- This beam carries the two camera outriggers at the stern of an underwater vehicle.
- Datum: vehicle centreline, at the top of two posts.
- Posts: welded 6061 tube, 40 mm square, 355 mm either side of the datum. Air must escape from them upward.
- Outriggers: 50 mm square arms that lie on the beam, one to each side, from 5 mm off the centreline outward. Each is held by M8 through bolts at 80 and 300 mm.
- Room: the arms may lie up to 60 mm above the post tops, and the beam may not project beyond the posts' outer faces.
- Load: a tag line may pull down with 300 N on each arm, 973 mm from the centreline.
- Environment: sea water to 100 m.
- Quantity: three a year.

Two arms pulled down at their tips bend the whole middle of the beam, not just its ends. The moment between the inner bolts is 300 N × (973 − 355) mm = 185 N m.

I use 50 × 50 × 3 tube in 6061-T6, sawn, drilled and welded to the posts. It is as wide as the arms, so they have a full seat. At a bolt hole the stress is about 30 MPa, well under the 115 or so that welded 6061 bears.

At 750 mm the beam ends flush with the posts' outer faces. The bolt holes are 14 mm, at 80 and 300 mm either side of the middle. Each takes a welded sleeve, because two stacked tubes under one M8 bolt would otherwise be squeezed flat.

A 6 mm hole over the middle of each post runs through both walls. The arm covers it at the top, so the post's air rises through the lower wall into the beam and leaves by the open end, 20 mm away. The beam itself floods through its open ends, so they must not be capped.

CAD program (build123d, mm):

```python
"""Stern beam. It runs along z from one end, with +y up; the brief's datum lies at x = 0, y = -25, z = 375."""

import math
from build123d import *

SHEET = 3.04
CHEEK = 9.53
TUBE, WALL, CORNER = 40, 3, 4  # square tube
FRAME_W = 750
SIDE_Y = (FRAME_W - TUBE) / 2  # middle of skids, uprights and rails
INSIDE_W = FRAME_W - 2 * TUBE
SKID_H = 60
FLOOD_D = 6
UPRIGHT_X = (25, 495, 800)
RACK_TOP = 550
POST = 70
POST_Y = 345
RAIL_X = UPRIGHT_X[0] - TUBE / 2
CROSS_HOLE_Y = 200  # bolts of ballast and top box
SLEEVE = {6: (12, 2.5), 8: (14, 2.5), 12: (20, 3.5)}  # bolt: diameter and wall of the sleeve that keeps it from crushing a tube
BEAM_L = 2 * POST_Y + POST - 2 * CHEEK  # length of the top beam, another part; this one is FRAME_W long
ARM = 50
ARM_FROM = 5
ARM_BOLT_Y = (80, 300)
YOKE_TOP = 760
YOKE_LEAN = 30
YOKE_LEG_T = 30
YOKE_L = 2 * (SIDE_Y - (YOKE_TOP - TUBE / 2 - RACK_TOP) * math.tan(math.radians(YOKE_LEAN))) + YOKE_LEG_T / math.cos(math.radians(YOKE_LEAN))
EYE_Y = 130
TOP_FLOAT_REACH = 172
FENDER_UP = 160  # along a yoke leg
SURGE_Y = 175
SWAY_X = 915
SADDLE_BOLT = 71
POD_X = 330
POD_FOOT_BOLT = 105
CAN_SADDLE_X = {-1: (575, 860), 1: (575, 740)}
STERN_SADDLE_Y = 130
SONAR_SADDLE_Z = (452, 492)  # the band lies between the two
TILT_Y = 600
TILT_BODY_END = 35
TILT_FOOT_BOLT = 12
BRACKET_AT = 181
BRACKET_T = 16
ARM_FLOAT_Y = 900
ANODE_X = (280, 1010)
X, Y, Z = Vector(1, 0, 0), Vector(0, 1, 0), Vector(0, 0, 1)
SIDES = (-1, 1)


def at(origin, z=Z, x=None):
    """A place whose z axis points along z."""
    return Location(Plane(origin=origin, z_dir=z, x_dir=x or (X if abs(Vector(z).X) < 0.9 else Y)))


def crosswise(axis, *stations, offset=0):
    """Places that look across a tube that runs along z."""
    return [at(Z * z + Z.cross(axis) * offset, axis) for z in stations]


def cross_holes(axis, diameter, *stations):
    with Locations(*crosswise(axis, *stations)):
        Hole(diameter / 2)


def box_section(width, height, wall=WALL, corner=CORNER, plane=Plane.XY):
    with BuildSketch(plane) as section:
        RectangleRounded(width, height, corner)
        RectangleRounded(width - 2 * wall, height - 2 * wall, corner - wall, mode=Mode.SUBTRACT)
    return section.sketch


SWAY_BEARER_X = SWAY_X - SADDLE_BOLT - TUBE / 2
HEAVE_BEARER_L, BOW_BEARER_L = INSIDE_W - 2 * SHEET, 2 * POST_Y - POST
RAIL_HOLES_X = sorted({POD_X - POD_FOOT_BOLT, POD_X + POD_FOOT_BOLT, *CAN_SADDLE_X[-1], *CAN_SADDLE_X[1]})
TILT_FEET = ((SHEET + TILT_BODY_END) / 2, BRACKET_AT + BRACKET_T / 2)


def pairs(middle, *offsets):
    """Stations to both sides of the middle, and to both sides of each of those for a further offset."""
    return [station for side in SIDES for station in pairs(middle + side * offsets[0], *offsets[1:])] if offsets else [middle]


SLEEVES = {  # piece: bolt, length
    "Floor sleeve": (8, TUBE), "Rack sleeve": (8, TUBE), "Beam sleeve": (8, ARM), "Leg sleeve": (8, YOKE_LEG_T),
    "Yoke sleeve": (12, TUBE), "Float sleeve": (12, ARM), "Foot sleeve": (6, ARM),
}
BOLT_HOLES = {  # tube: the sleeves in it and their places
    "Skid": {"Floor sleeve": crosswise(X, *ANODE_X)},
    "Floor tube": {"Floor sleeve": crosswise(Y, *pairs(INSIDE_W / 2, CROSS_HOLE_Y))},
    "Rack tube": {"Rack sleeve": crosswise(Y, *pairs(INSIDE_W / 2, CROSS_HOLE_Y))},
    "Sway bearer": {"Rack sleeve": crosswise(Y, *pairs(SWAY_X - SWAY_BEARER_X, SADDLE_BOLT))},
    "Surge bearer": {"Floor sleeve": crosswise(Y, *pairs(SIDE_Y, SURGE_Y, SADDLE_BOLT))},
    "Sonar upright": {"Floor sleeve": crosswise(Y, *[z - SKID_H for z in SONAR_SADDLE_Z])},
    "Side rail": {"Rack sleeve": crosswise(X, *[x - RAIL_X for x in RAIL_HOLES_X])},
    "Stern tube": {"Rack sleeve": crosswise(X, *pairs(INSIDE_W / 2, STERN_SADDLE_Y))},
    "Heave bearer": {"Rack sleeve": crosswise(X, *pairs(HEAVE_BEARER_L / 2, SADDLE_BOLT))},
    "Bow bearer": {"Rack sleeve": crosswise(X, *pairs(BOW_BEARER_L / 2, SADDLE_BOLT))},
    "Top beam": {"Beam sleeve": crosswise(Y, BEAM_L / 2)},
    "Stern beam": {"Beam sleeve": crosswise(Y, *[station for y in ARM_BOLT_Y for station in pairs(FRAME_W / 2, y)])},
    "Yoke leg": {"Leg sleeve": crosswise(Y, FENDER_UP)},
    "Yoke beam": {"Yoke sleeve": crosswise(Y, *pairs(YOKE_L / 2, EYE_Y))},
    "Float spine": {"Yoke sleeve": crosswise(Y, TOP_FLOAT_REACH - TUBE / 2)},
    "Outrigger arm": {
        "Beam sleeve": crosswise(Y, *[y - ARM_FROM for y in ARM_BOLT_Y]),
        "Foot sleeve": [place for side in SIDES for place in crosswise(Y, *[TILT_Y + z - ARM_FROM for z in TILT_FEET], offset=side * TILT_FOOT_BOLT)],
        "Float sleeve": crosswise(Y, ARM_FLOAT_Y - ARM_FROM),
    },
}


def sleeve_holes(tube):
    for sleeve, places in BOLT_HOLES[tube].items():
        with Locations(*places):
            Hole(SLEEVE[SLEEVES[sleeve][0]][0] / 2)


with BuildPart() as beam:
    extrude(box_section(ARM, ARM), amount=FRAME_W)
    cross_holes(Y, FLOOD_D, *pairs(FRAME_W / 2, SIDE_Y))  # vent the posts
    sleeve_holes("Stern beam")

result = beam.part
```
